Every track wheel of a small crawler mower runs on two 15 x 35 x 11 mm sealed ball bearings, and a bush on each side must centre it on its M10 through bolt and hold it midway in a welded, painted fork. Measured outward from the wheel's middle plane, each inner ring lies from 7 to 18 mm, with a spacer of 15.2 mm bore between the two rings, and the fork's inner face stands at 31 mm; the inner rings are 21.4 mm across outside. The front wheel sees up to 2,100 N from its track, half on each side, in mud and wet grass, and six wheels a machine make 9,600 bushes a year.

At 9,600 a year this is a job for a bar lathe, so I choose free-cutting 11SMnPb30, zinc plated against the wet.

The spigot is 14.97 mm, which slides into the bearing by hand. It is 14 mm long, so its 1 mm lead-in lies beyond the 11 mm ring and the whole ring is supported. At 1,050 N the pressure there is 1,050 / (11 × 15) = 6.4 MPa.

The collar is 20 mm across. It bears on the inner ring and stays clear of the seal. From ring to fork there are 13 mm; the collar takes 12.75, because paint and weld pull narrow the fork. The bolt draws the remaining 0.25 mm on each side shut. A chamfer on the collar's outer end helps the wheel slide into the fork, and the 10.2 mm bore fits closely round the bolt.

CAD program (FreeCAD, mm):

```python
"""Axle bush. Its shoulder lies on the inner ring at z = 0, 18 mm from the wheel's middle plane; +z points outward, to the fork."""

import FreeCAD as App
import Part
from FreeCAD import Vector

BEAM_T = 4
BEAM_HALF = 35
BEARING_BORE = 15
BEARING_W = 11
BEARING_GAP = 14
BEARING_END = BEARING_GAP / 2 + BEARING_W
FORK_PLAY, BUSH_LEAD_IN = 0.25, 1  # on each side of a wheel, for the coats and the weld; the axle bolt draws the fork shut
BUSH_D, BUSH_SEAT, BUSH_BORE, BUSH_SPIGOT, BUSH_COLLAR = 20, BEARING_BORE - 0.03, 10.2, 14, BEAM_HALF - BEAM_T - BEARING_END - FORK_PLAY


def make_axle_bush():
    bore, seat, r = BUSH_BORE / 2, BUSH_SEAT / 2, BUSH_D / 2
    spigot = Part.makeCylinder(seat, BUSH_SPIGOT, Vector(0, 0, -BUSH_SPIGOT))
    collar = Part.makeCylinder(r, BUSH_COLLAR)
    body = spigot.fuse(collar).removeSplitter()

    # lead-in on the rims of both ends
    rims = [e for e in body.Edges
            if min(abs(e.CenterOfMass.z + BUSH_SPIGOT), abs(e.CenterOfMass.z - BUSH_COLLAR)) < 1e-4]
    body = body.makeChamfer(BUSH_LEAD_IN, rims)

    hole = Part.makeCylinder(bore, BUSH_SPIGOT + BUSH_COLLAR + 2, Vector(0, 0, -BUSH_SPIGOT - 1))
    return body.cut(hole)


result = make_axle_bush()
Part.show(result)
```
